In a two-jaw gripper, one piston rod must move two drive rollers together. This part joins them. Datum: the rod's axis and the line of the roller pins.

- Roller pins: 3 × 12 mm, hardened, along Y at X ±11.3. Each carries a roller 5 mm across and 5.7 mm long.
- A jaw 5 mm thick reaches round each roller from outside, up to X ±6.0, and swings about a pivot at X ±18.8.
- Rod: 7.97 mm, from below, with an M4 thread in its end. The joint must carry bending.
- Room: a pocket 31 × 15.6 mm with 4.2 mm corners, from 5.85 mm below the pins to 3.75 mm above. The part must not touch it.
- Load when a closing jaw jams at parallel: 385 N along the rod and 459 N sideways, all on one pin.
- Greased; 3,000 a year.

The rod's socket has to fit between the two jaws, which leaves thin walls under a heavy one-sided load. That calls for 42CrMo4, milled from flat bar and blackened.

The body is 28.6 × 12.2 × 8.5 mm, which clears the pocket by 1.2 mm at the ends, 0.7 mm at the corners and 0.55 mm above and below. A 6 mm gap at each end gives the roller 0.3 mm of side play and leaves two 3.1 mm cheeks for its pin. The combined 600 N presses them at 600 / (2 × 3.1 × 3) = 32 MPa. The pin holes are reamed to 2.98 mm for a press fit.

The web between the gaps is 10.6 mm wide, 0.7 mm clear of the jaws, with 1.3 mm of wall beside the socket. The rod is pressed into 7.95 mm, 5.8 mm deep, so the socket takes the bending. The screw is countersunk, because a standing head would strike the pocket's roof.

The part in FreeCAD (millimetres):

```python
"""Crosshead, on the rod's axis; z = 0 is its underside, 5.3 mm below the line of the roller pins."""

import math
import FreeCAD as App
import Part
from FreeCAD import Vector

CLEARANCE = {3: 3.4, 4: 4.5}
FLAT_HEAD = {4: (8.96, 2.5)}  # ISO 10642: head diameter, key
PIN_PRESS = 0.02  # a pin's hole is reamed this much under the pin
DRILL_POINT = 140
LEAD_IN = 0.3
PIVOT_X = 18.8
REAM_STOCK, REAM_RUNOUT = 0.2, 1  # drill under a reamer, and how much deeper it goes
REAM_SHORT = 0.5  # a reamer stops so far short of a flat floor
ARM = 7.5  # from a pivot to the line of its drive pin
DRIVE_PIN, DRIVE_PIN_L, DRIVE_PIN_H = 3, 12, 5.3
CROSS_W, CROSS_D, CROSS_H, CROSS_R = 28.6, 12.2, 8.5, 1
CROSS_WEB, CROSS_GAP, CROSS_GAP_R = 10.6, 6, 1.6
CROSS_SOCKET_D, CROSS_SOCKET_DRILL, CROSS_SOCKET_H = 7.95, 7.8, 5.8  # the rod is pressed in at its full diameter, down to the floor
CROSS_SCREW = 4
DRIVE_X = PIVOT_X - ARM
DRIVE_PRESS = DRIVE_PIN - PIN_PRESS


def point_length(d):
    """Height of a drill's cone."""
    return d / 2 / math.tan(math.radians(DRILL_POINT / 2))


def turned(profile):
    """The solid that a closed list of (radius, z) sweeps about Z."""
    points = [Vector(r, 0, z) for r, z in profile]
    face = Part.Face(Part.makePolygon(points + points[:1]))
    return face.revolve(Vector(0, 0, 0), Vector(0, 0, 1), 360)


def blind_hole(d, depth, drill, drill_depth):
    """A tapped or reamed hole down from z = 0: lead-in, full size, then the drilled end with its cone."""
    return turned([(0, 0), (d / 2 + LEAD_IN, 0), (d / 2, -LEAD_IN), (d / 2, -depth), (drill / 2, -depth),
                   (drill / 2, -drill_depth), (0, -drill_depth - point_length(drill))])


def reamed(d, depth):
    return blind_hole(d, depth, round(d - REAM_STOCK, 1), depth + REAM_RUNOUT)


def rounded_block(x, w, d, h, r):
    """A block on z = 0, centred on (x, 0), with its upright edges rounded."""
    block = Part.makeBox(w, d, h, Vector(x - w / 2, -d / 2, 0))
    return block.makeFillet(r, [e for e in block.Edges if e.BoundBox.ZLength > h / 2])


socket, reach = CROSS_SOCKET_D / 2, CROSS_SOCKET_H - REAM_SHORT
crosshead = rounded_block(0, CROSS_W, CROSS_D, CROSS_H, CROSS_R)
crosshead = crosshead.makeChamfer(LEAD_IN, [e for e in crosshead.Edges if e.BoundBox.ZLength < CROSS_H / 2])

# a gap at each end for a jaw's fork
gap_x = (CROSS_WEB + CROSS_W) / 2
for x in (gap_x, -gap_x):
    crosshead = crosshead.cut(rounded_block(x, CROSS_W, CROSS_GAP, CROSS_H, CROSS_GAP_R))

# the rod's socket and screw, then the drive pins' holes
crosshead = crosshead.cut(turned([(0, 0), (socket + LEAD_IN, 0), (socket, LEAD_IN), (socket, reach),
                                  (CROSS_SOCKET_DRILL / 2, reach), (CROSS_SOCKET_DRILL / 2, CROSS_SOCKET_H),
                                  (0, CROSS_SOCKET_H)]))
screw, head = CLEARANCE[CROSS_SCREW] / 2, FLAT_HEAD[CROSS_SCREW][0] / 2
crosshead = crosshead.cut(turned([(0, 0), (screw, 0), (screw, CROSS_H - (head - screw)), (head, CROSS_H),
                                  (0, CROSS_H)]))
for x in (DRIVE_X, -DRIVE_X):
    place = App.Placement(Vector(x, -CROSS_D / 2, DRIVE_PIN_H), App.Rotation(Vector(1, 0, 0), 90))
    crosshead = crosshead.cut(reamed(DRIVE_PRESS, DRIVE_PIN_L).transformed(place.toMatrix()))

result = crosshead.removeSplitter()
Part.show(result)
```
